In a quadcopter a soft-skinned lithium battery, 170 x 68 mm and 1.1 kg, is strapped down on an aluminium tray and changed several times a day. Something has to lie between them that keeps the tray's edges off the battery, stops it from creeping and takes up vibration; a landing presses the battery down with 72 N. The tray has three openings, 44 x 46 mm in the middle and 42 x 26 mm at 53 mm to either side, and the layer may take up to 4 mm of height under a low cover. The yearly need is 100.

A sheet of foam does all three jobs, and it is cut flat by laser, with no tool to pay for. It is glued to the tray, so it stays behind when the battery is lifted out.

I make it 3 mm thick. That uses most of the height allowed and still leaves something for spread in the battery.

The outline is 164 x 66 mm, a little inside the battery on every side, so no edge sticks out to be peeled off as batteries go in and out. The corners are rounded to 4 mm for the same reason.

The pad repeats the tray's three openings. Foam over a hole would carry nothing, and would only add weight. About 6,700 mm² remain, so the landing's 72 N presses with 11 kPa, spread over the battery's skin.

The model, in CadQuery:

```python
"""Battery pad."""

import cadquery as cq

WINDOW_R = 5
BATTERY, PAD_T = (170, 68, 50), 3
TRAY_WINDOWS = [(0, 0, 44, 46), (53, 0, 42, 26), (-53, 0, 42, 26)]


def windows(places):
    """Openings: rounded rectangles."""
    openings = cq.Workplane("XY")
    for x, y, width, length in places:
        openings = openings.union(
            cq.Workplane("XY")
            .center(x, y)
            .rect(width, length)
            .extrude(PAD_T)
            .edges("|Z")
            .fillet(min(WINDOW_R, length / 2 - 1))
        )
    return openings


pad = (
    cq.Workplane("XY")
    .rect(BATTERY[0] - 6, BATTERY[1] - 2)
    .extrude(PAD_T)
    .edges("|Z")
    .fillet(4)
    .cut(windows(TRAY_WINDOWS))
)

result = pad
```
